The last link but one of a robot's wrist tilts about y (J5) and carries the tool's reducer on x (J6). The axes cross at zero. Sizes in mm:

- y 60: J5 drive's output, spigot 132, nine M10 on a 100 circle. They stand in threes, 22° apart, with their middles at −x and at 60° either side of +x. The drive's case, 180 across, begins at y 68 and goes outward.
- y −100: outer end of a 90 × 115 × 13 ball bearing and its 9 mm seal.
- x 140: J6 reducer, spigot 160, reaching 35 in, twelve M8 on a 180 circle.
- Mitre gears meet at zero. The one on J6 pushes outward, and needs an open 25 × 52 × 15 bearing, which lets the oil through, from x 42, loaded with 1.9 kN.

The fork's cheeks stand at y ±103. At ±125° of tilt, the fork's root lies parallel to J6, 107 from J5's axis. The gears need an oil bath that can be changed. Peaks are 2.5 kNm on J5 and 1.5 kNm on J6. Spray everywhere; 80 a year.

Two short barrels cross here round one gear room. A sand casting in A356 with a single core gives that shape at low weight, and the seats are milled from three sides.

The J6 barrel has a radius of 100 mm, so it passes the fork's root with 7 mm to spare at full tilt. That leaves a 20 mm ring round the reducer's seat, with the M8 threads in its middle.

A web across the barrel holds the small bearing close behind the mitre gear. A 3 mm shoulder stops it on one side, and a circlip groove on the other takes the gear's outward push.

On J5, nine M10 screws share 2.5 kNm / (9 × 0.05 m) = 5.6 kN each.

The J6 seat has an O-ring recess at its mouth, and the J5 bearing's seat is deep enough for the seal outside it. Oil ports, M10 × 1, lie above and below at x 92. Their plugs must sit flush, because of the 7 mm. The web dams the gear room, whose floor lies 50 below J6 and the web's bore only 22: with J6 level, 28 mm of old oil stay in. With J6 dipped by 60°, all but 5 mm leave through the open bearing, but they run into the reducer's seat, whose floor lies 80 below J6 when that is level. The ports start from a bore of only 37 radius, so 43 mm of old oil stay in the seat: as drawn, the part misses the need for an oil bath that can be changed. The lower port must move to x 105 and go 21 deep, into the gap behind the reducer. Then dip J6 by 60° and bring it level again, and the seat drains.

The model, in CadQuery:

```python
"""Tilting body."""

import math
import cadquery as cq


def polar(r, angle, x=0, y=0):
    return x + r * math.cos(math.radians(angle)), y + r * math.sin(math.radians(angle))


def circle(r, count, start=0):
    return [polar(r, start + 360 * k / count) for k in range(count)]


PITCH = {8: 1.25, 10: 1.5}  # ISO 261, coarse
TAP_DRILL = {8: 6.8, 10: 8.5}


class Bolts:
    """A set of screws: thread, length, what they clamp, and where they stand."""

    def __init__(self, m, length, grip, spots):
        self.m = m
        self.length = length
        self.grip = grip
        self.spots = spots

    def tapped(self, face):
        depth = math.ceil(self.length - self.grip + 2 * PITCH[self.m])
        drilled = depth + 3 * PITCH[self.m]
        r = TAP_DRILL[self.m] / 2
        profile = [(0, 0), (self.m / 2, 0), (self.m / 2, -depth), (r, -depth), (r, -drilled), (0, -drilled - 0.6 * r)]
        tool = cq.Workplane("XZ").polyline(profile).close().revolve(360, (0, 0), (0, 1)).val()
        return cq.Workplane(face).pushPoints(self.spots).eachpoint(lambda place: tool.moved(place), True)


PRESS = 0.03
LEAD_IN = 0.5
STOCK, SIDE_STOCK = 4, 2.5  # left on a casting's faces for machining; less on those along the pull, where the draft adds to it
PORT_THREAD = (10, 1)
POSTS = (0, 120, 240)
J5_CARRIER, J5_CASE_R = 66, 90  # radius
J5_CARRIER_BOLTS = Bolts(10, 90, 69, [polar(50, a + b) for a in POSTS for b in (-22, 0, 22)])
J6_LENGTH = 70
J6_CASE = [(78, 6, 17), (100, 17, 35), (80, 35, 68)]  # outside, as steps of (radius, from, to)
J6_CASE_BOLTS = Bolts(8, 35, 18, circle(90, 12, 15))
SEAT_RECESS = (2.7, 1.5)
SMALL_MITRE_BACK = 42
BEARINGS = {"6205": (25, 52, 15), "6818": (90, 115, 13)}
J5_SEAL = (90, 115, 9)
J5_OUTPUT_Y, J6_OUTPUT_X, TILT_Y, TILT_R = 60, 175, 100, 92
TILT_FACE_X = J6_OUTPUT_X - J6_CASE[1][2]
TILT_HUB = [(0, -TILT_Y - SIDE_STOCK), (73, -TILT_Y - SIDE_STOCK), (74, -90), (TILT_R, -82), (TILT_R, J5_OUTPUT_Y + 2 * STOCK), (0, J5_OUTPUT_Y + 2 * STOCK)]
TILT_BARREL = [(0, 10), (70, 10), (94, 55), (100, 85), (100, TILT_FACE_X + SIDE_STOCK), (0, TILT_FACE_X + SIDE_STOCK)]
TILT_ROOM, TILT_BORE = (50, 28), 37  # the mitre gears' room: its radius, and a y from which its floor lies 6 inward, at 22; the radius of the way in from J6
TILT_WALL, TILT_WALL_BORE = (39, 66), 44  # it holds a 6205 close behind the last mitre gear: 1.9 kN at J6's peak, and 0.6 kN left for the reducer's own bearing
TILT_CIRCLIP_D, TILT_CIRCLIP_GROOVE = 52, (55, 2.15)  # it takes that gear's thrust
TILT_PORT_X = 92  # the mitre gears and the J6 reducer share one oil bath, with a flush plug above and below
TILT_SEAT, TILT_RELIEF = J5_SEAL[2] + BEARINGS["6818"][2], J5_CASE_R + 4
TILT_REDUCER_Y = J5_OUTPUT_Y + STOCK


def turned_on_x(profile):
    """Revolves corners (radius, x) about the x axis."""
    return cq.Workplane("XY").polyline([(x, r) for r, x in profile]).close().revolve(360, (0, 0), (1, 0))


def turned_on_y(profile):
    """Revolves corners (radius, y) about the y axis."""
    return cq.Workplane("XY").polyline(profile).close().revolve(360, (0, 0), (0, 1))


def seat(d, face, floor):
    """The profile of a bore with its lead-in, from its face to its floor."""
    lead_in = math.copysign(LEAD_IN, floor - face)
    return [(0, face), (d / 2 + LEAD_IN, face), (d / 2, face + lead_in), (d / 2, floor), (0, floor)]


def across_x(x):
    return cq.Workplane("YZ", origin=(x, 0, 0))


def across_y(y):
    """Its normal is -y."""
    return cq.Workplane("XZ", origin=(0, y, 0))


casting = turned_on_y(TILT_HUB).union(turned_on_x(TILT_BARREL))

room_floor = TILT_ROOM[1] - 6
mouth_x = J6_OUTPUT_X - J6_LENGTH + 1
wall = across_x(TILT_WALL[0]).circle(TILT_BORE + 3).circle(TILT_WALL_BORE / 2).extrude(TILT_WALL[1] - TILT_WALL[0])
room = (
    across_y(room_floor).circle(TILT_ROOM[0]).extrude(room_floor + TILT_Y + 50)
    .union(across_x(-TILT_BORE).circle(TILT_BORE).extrude(TILT_BORE + TILT_FACE_X + 50))
    .cut(wall)
    .union(across_x(mouth_x).circle(J6_CASE[2][0] - STOCK).extrude(TILT_FACE_X + 50 - mouth_x))
)

body = (
    casting.cut(room)
    .cut(across_x(TILT_FACE_X).circle(105).extrude(STOCK))
    .cut(across_y(-TILT_Y).circle(TILT_R).extrude(STOCK))
    .cut(across_y(TILT_REDUCER_Y).circle(TILT_RELIEF).extrude(-TILT_Y))
)

# The J6 reducer's seat, with a recess for an O-ring at its mouth
body = (
    body.cut(across_x(TILT_FACE_X).circle(J6_CASE[2][0] + SEAT_RECESS[0]).extrude(-SEAT_RECESS[1]))
    .cut(turned_on_x(seat(2 * J6_CASE[2][0], TILT_FACE_X - SEAT_RECESS[1], J6_OUTPUT_X - J6_LENGTH - 2)))
)

# Seats for the J5 bearing and seal, the J5 carrier, and the 6205 with its circlip
body = (
    body.cut(turned_on_y(seat(J5_SEAL[1] - PRESS, -TILT_Y, -TILT_Y + TILT_SEAT)))
    .cut(turned_on_y(seat(2 * J5_CARRIER, TILT_REDUCER_Y, J5_OUTPUT_Y)))
    .cut(turned_on_x(seat(TILT_CIRCLIP_D, TILT_WALL[1], SMALL_MITRE_BACK)))
    .cut(across_x(SMALL_MITRE_BACK + BEARINGS["6205"][2]).circle(TILT_CIRCLIP_GROOVE[0] / 2).extrude(TILT_CIRCLIP_GROOVE[1]))
)

# Tapped holes for the reducers' screws
body = (
    body.cut(J6_CASE_BOLTS.tapped(cq.Plane((TILT_FACE_X, 0, 0), (0, 1, 0), (1, 0, 0))))
    .cut(J5_CARRIER_BOLTS.tapped(cq.Plane((0, J5_OUTPUT_Y, 0), (-1, 0, 0), (0, 1, 0))))
)

# Passages through the wall, tapped at their mouths
barrel_r = TILT_BARREL[3][0]
for way in (1, -1):
    port = cq.Workplane("XY", origin=(TILT_PORT_X, 0, way * barrel_r))
    body = (
        body.cut(port.circle((PORT_THREAD[0] - PORT_THREAD[1]) / 2).extrude(-way * (barrel_r - TILT_BORE + 1)))
        .cut(port.circle(PORT_THREAD[0] / 2).extrude(-way * 11))
    )

result = body
```
